On a wave soldering machine, flux mist is drawn up through a washable filter, and this part houses the filter's drawer. The drawer is 280 mm wide, 577 long and 32 high; it slides on the flat roof of the spray chamber and must draw out fully to the front. Air enters through a 234 x 500 mm opening in that roof, centred under the drawer, and leaves upward into a funnel whose foot measures 277 x 574 mm outside and is centred above it. The filter is washed weekly in alcohol, and sticky flux settles on everything here. Air must not be throttled after the filter or pass round the drawer in quantity. 120 are needed a year.

The job is a lid with three walls and a low mouth, in a place wet with flux and alcohol. Stainless 304, 1.5 mm thick, can stay bare. It is laser-cut and folded from one blank.

Outside it measures 284 x 580 x 47 mm. The 281 mm between the side walls leaves the drawer 0.5 mm a side, enough to slide and little enough to limit the air that slips past. Three walls come down the full 47 mm to the chamber's roof. The front one stops after 14 mm, which leaves a 33 mm mouth for the 32 mm drawer. This short lip also stiffens the front edge and covers the space above the drawer.

The window in the top is 244 x 520 mm, larger than the 234 x 500 opening below, so it does not choke the flow. The rim round it, 20 mm wide at the sides and 30 at the ends, gives the funnel's foot a flat seat for welding.

The model, in build123d:

```python
"""Filter case."""

import math
from build123d import *

THIN = 1.5
FILTER = (284, 580, 47)
CORNER_GAP = 0.3
CUT = Mode.SUBTRACT


def pad(w, h, r, thickness, *spots, mode=Mode.ADD):
    """A rectangle with corners of radius r, raised from each spot."""
    with BuildSketch() as outline:
        RectangleRounded(w, h, r) if r else Rectangle(w, h)
    extrude([spot * outline.face() for spot in spots or [Pos()]], thickness, mode=mode)


def polygon(points):
    """A sketch through (x, y) or (x, y, corner radius)."""
    corners = [p[:2] for p in points]
    if sum(a[0] * b[1] - a[1] * b[0] for a, b in zip(corners, corners[1:] + corners[:1])) < 0:
        corners.reverse()
    with BuildSketch() as outline:
        Polygon(*corners, align=None)
        for x, y, r in (p for p in points if len(p) == 3):
            fillet(outline.vertices().sort_by_distance((x, y, 0))[0], r)
    return outline.sketch


def prism(plane, points, thickness, mode=Mode.ADD):
    extrude(plane * polygon(points), thickness, mode=mode)


def beside(path, gaps, closed=False):
    """The path moved to its left, by one gap or by one for each leg."""
    points = [Vector(*p[:2]) for p in path]
    ways = [(b - a).normalized() for a, b in zip(points, points[1:] + points[:1] * closed)]
    legs = list(zip([Vector(-w.Y, w.X) for w in ways], gaps if isinstance(gaps, list) else [gaps] * len(ways)))
    moved = []
    for k, p in enumerate(points):
        (m, a), (n, b) = legs[k - 1 if closed or k else 0], legs[min(k, len(legs) - 1)]
        turn = m.X * n.Y - m.Y * n.X
        q = p + (Vector(a * n.Y - b * m.Y, b * m.X - a * n.X) / turn if abs(turn) > 1e-9 else n * b)
        moved.append((q.X, q.Y))
    return moved


def pan(plane, outline, heights, t):
    """A sheet on the plane with a flange of the given height (0: none) along each edge of the anticlockwise outline.
    Where two flanges meet, their walls close up for welding and their bends are relieved."""
    flat = beside(outline, [2 * t * bool(h) for h in heights], closed=True)
    edges = [Vector(*b) - Vector(*a) for a, b in zip(flat, flat[1:] + flat[:1])]
    prism(plane, flat, t)
    for k, (start, edge, height) in enumerate(zip(flat, edges, heights)):
        if height:
            halves = [math.radians(edge.get_angle(edges[n])) / 2 * bool(heights[n]) for n in (k - 1, (k + 1) % len(flat))]
            laps = [half and t * math.tan(half) - CORNER_GAP / 2 / math.cos(half) for half in halves]
            reliefs = [t / 2 * (0 < half < 0.7) for half in halves]
            across = Plane(start, x_dir=(-edge.Y, edge.X, 0), z_dir=edge)
            with BuildSketch() as bend:
                with Locations((0, 2 * t)):
                    Circle(2 * t)
                    Circle(t, mode=CUT)
                    Rectangle(2 * t, 2 * t, align=Align.MAX, mode=Mode.INTERSECT)
            extrude(plane * (across.offset(reliefs[0]) * bend.sketch), edge.length - sum(reliefs))
            wall = polygon([(-2 * t, 2 * t), (-t, 2 * t), (-t, height), (-2 * t, height)])
            extrude(plane * (across.offset(-laps[0]) * wall), edge.length + sum(laps))


def oblong(w, h, x=0, y=0):
    return [(x - w / 2, y - h / 2), (x + w / 2, y - h / 2), (x + w / 2, y + h / 2), (x - w / 2, y + h / 2)]


FLIP = Rot(180, 0, 0)

with BuildPart() as case:
    pan(Plane(FLIP), oblong(*FILTER[:2]), [FILTER[2], FILTER[2], 14, FILTER[2]], THIN)
    pad(FILTER[0] - 40, FILTER[1] - 60, 10, THIN, FLIP, mode=CUT)

result = case.part
```
